- Ties the two legs of a lifter's hanger together just above its tilt hinge, and carries two clips for a 25 mm bundle of leads.
- Datum: the hinge axis, midway between the legs.
- It joins the front edges of two upright cheeks. These edges lie 25 mm in front of the axis, 66 to 75 mm out on each side, and end 152 mm up.
- The legs' inner faces are 150.9 mm apart and stand 3.6 mm further forward than the cheeks.
- Clip screws: M4, 150 mm up, at 22 mm right and 50 mm left.
- The round end of a rotary air union swings up beneath it and sweeps a radius of 116 mm about the axis.
- Load: 0.85 kN sideways. Outdoors.
- 40 a year.

The swinging union fixes how low the bar may hang. I put its lower edge 121 mm above the axis. Its nearest corner is then √(25² + 121²) = 123.6 mm away, which leaves 7.6 mm.

The bar is 38 mm high. It overlaps the cheeks by 31 mm for welding and still has room for the clip screws near its top. At 146.9 mm long it drops between the legs with 2 mm at each end.

S355 plate of 6.35 mm, cut by laser, sees 850 N / 241 mm² = 3.5 MPa. The thickness serves the two tapped M4 holes, which get about nine turns of thread and need no nuts behind. Two 7 mm holes lie near the lower corners.

The part in build123d (millimetres):

```python
"""Tie bar. x runs to the right from the middle, y up from the lower edge, which lies 121 above the hinge axis, and z forward from the back face, which lies 25 in front of that axis."""

from collections import namedtuple
from build123d import *

MEDIUM = 6.35
G14 = 13.16  # ISO 228 G1/4; this bar has no such thread
PITCH = {3: 0.5, 4: 0.7, 5: 0.8, 6: 1, 8: 1.25, 10: 1.5, G14: 1.337}
CORE = {3: 2.5, 4: 3.3, 5: 4.2, 6: 5, 8: 6.8, 10: 8.5, G14: 11.8}
UPRIGHT_X = 104
LEG = 57.15
TIE_H = 38
TIE_BOTTOM = 121
BUNDLE_CLIPS = (22, -50)
BUNDLE_SCREW_H = 150
Z = Vector(0, 0, 1)
CUT = Mode.SUBTRACT
Drilling = namedtuple("Drilling", "at along d depth tap tap_depth sink ream", defaults=(0, 0, 0, False))


def pilot(d):
    return round(round(2 * d) / 2 - (0.5 if d > 13 else 0.2), 1)


def tapped(at, along, size, depth):
    return Drilling(Vector(at), Vector(along), CORE[size], depth + 2 * PITCH[size], size, depth)


def tapped_through(points, thickness, size, floor=0):
    return [tapped((*p, floor + thickness), -Z, size, thickness + 2.5 * PITCH[size]) for p in points]


def spin(profile, plane=Plane.XY, mode=Mode.ADD):
    """Revolves (diameter, z) corners about the plane's normal."""
    with BuildSketch(Plane(plane.origin, plane.x_dir, -plane.y_dir), mode=Mode.PRIVATE) as section:
        Polygon(*[(d / 2, z) for d, z in profile], align=None)
    revolve(section.sketch, Axis(plane.origin, plane.z_dir), mode=mode)


def drill(holes):
    for hole in holes:
        mouth = [(hole.d, 0)]
        if hole.tap:
            mouth = [(hole.d, hole.tap_depth), (hole.tap, hole.tap_depth), (hole.tap, 0)]
        if hole.sink:
            mouth = [(hole.d, (hole.sink - hole.d) / 2), (hole.sink, 0)]
        d = pilot(hole.d) if hole.ream else hole.d
        if hole.ream:
            mouth = [(hole.d, hole.depth), *mouth]
        spin([(0, 0), (0, hole.depth + 0.3 * d), (d, hole.depth), *mouth], Plane(hole.at, z_dir=hole.along), CUT)


TIE_L = 2 * UPRIGHT_X - LEG - 4


def tie_bar_outline():
    with BuildSketch() as outline:
        RectangleRounded(TIE_L, TIE_H, 2, align=(Align.CENTER, Align.MIN))
        with Locations((-58, 10), (58, 10)):
            Circle(3.5, mode=CUT)
    return outline.sketch


TIE_BAR_HOLES = tapped_through([(x, BUNDLE_SCREW_H - TIE_BOTTOM) for x in BUNDLE_CLIPS], MEDIUM, 4)
outline = tie_bar_outline()
thickness = MEDIUM
holes = TIE_BAR_HOLES

with BuildPart() as part:
    extrude(outline, thickness)
    drill(holes)

result = part.part
```
